One seal for two places in a robot vacuum, please, so 200,000 a year.

First place: between the fan's cover and the removable dust box. The faces are 2 mm apart. A collar on the cover, 34.4 mm across and 1.7 mm high, stands inside the seal. It must hold 3,100 Pa of suction, and the box is lifted out and put back every few days.

Second place: between the water tank's top and the deck, again 2 mm apart. The deck has a 33 mm hole over the filler. A 5.6 mm overflow hole, 14 mm from the filler's centre, must stay inside the seal so that spilt water reaches it. The tank's flat top allows 42 mm across. The seal stays on its lower part in both places.

Two flat gaps of 2 mm call for a soft ring that closes with little force, so it is cut from self-adhesive foam on a steel-rule die.

The inside is 35 mm across. That clears the 34.4 mm collar, and on the tank it encloses the overflow hole, whose far edge is 16.8 mm from the centre. The outside is 41 mm, within the 42 mm available, which leaves a band 3 mm wide.

The foam is 3 mm thick and is squeezed by a third. At an estimated 8 kPa it presses harder than the 3.1 kPa of suction, and over 358 mm² that is only 3 N, so the dust box still seats easily.

The model, in build123d:

```python
"""Fan gasket. A like ring lies between tank and deck, and keeps water spilt at the filler over the drain."""

from build123d import *

ADD = Mode.ADD
CUT = Mode.SUBTRACT
DRAFT = 1
GASKET_T = 3
GASKET_W = 3
FOAM_RING = (41, 41 - 2 * GASKET_W, GASKET_T)


def disc(d):
    with BuildSketch() as sketch:
        Circle(d / 2)
    return sketch.sketch


def upright(outline, z0, z1, draft=DRAFT):
    """An outline at height z0, carried up or down to z1. It leans in by the draft on its way, or out if that is negative."""
    solid = Solid.extrude(outline.face().moved(Pos(0, 0, z0)), (0, 0, z1 - z0))
    sides = [face for face in solid.faces() if abs(face.normal_at().Z) < 0.5]
    return solid.draft(sides, Plane((0, 0, z0), z_dir=(0, 0, z1 - z0)), draft) if draft else solid


def pad(outline, z0, z1, draft=DRAFT, mode=ADD):
    add(upright(outline, z0, z1, draft), mode=mode)


def pocket(outline, z0, z1, draft=DRAFT):
    pad(outline, z0, z1, draft, CUT)


def bore(d, z0, z1, draft=0):
    pocket(disc(d), z0, z1, draft)


def washer(outer, inner, thickness):
    with BuildPart() as ring_:
        pad(disc(outer), 0, thickness, 0)
        bore(inner, 0, thickness)
    return ring_.part


result = washer(*FOAM_RING)
```
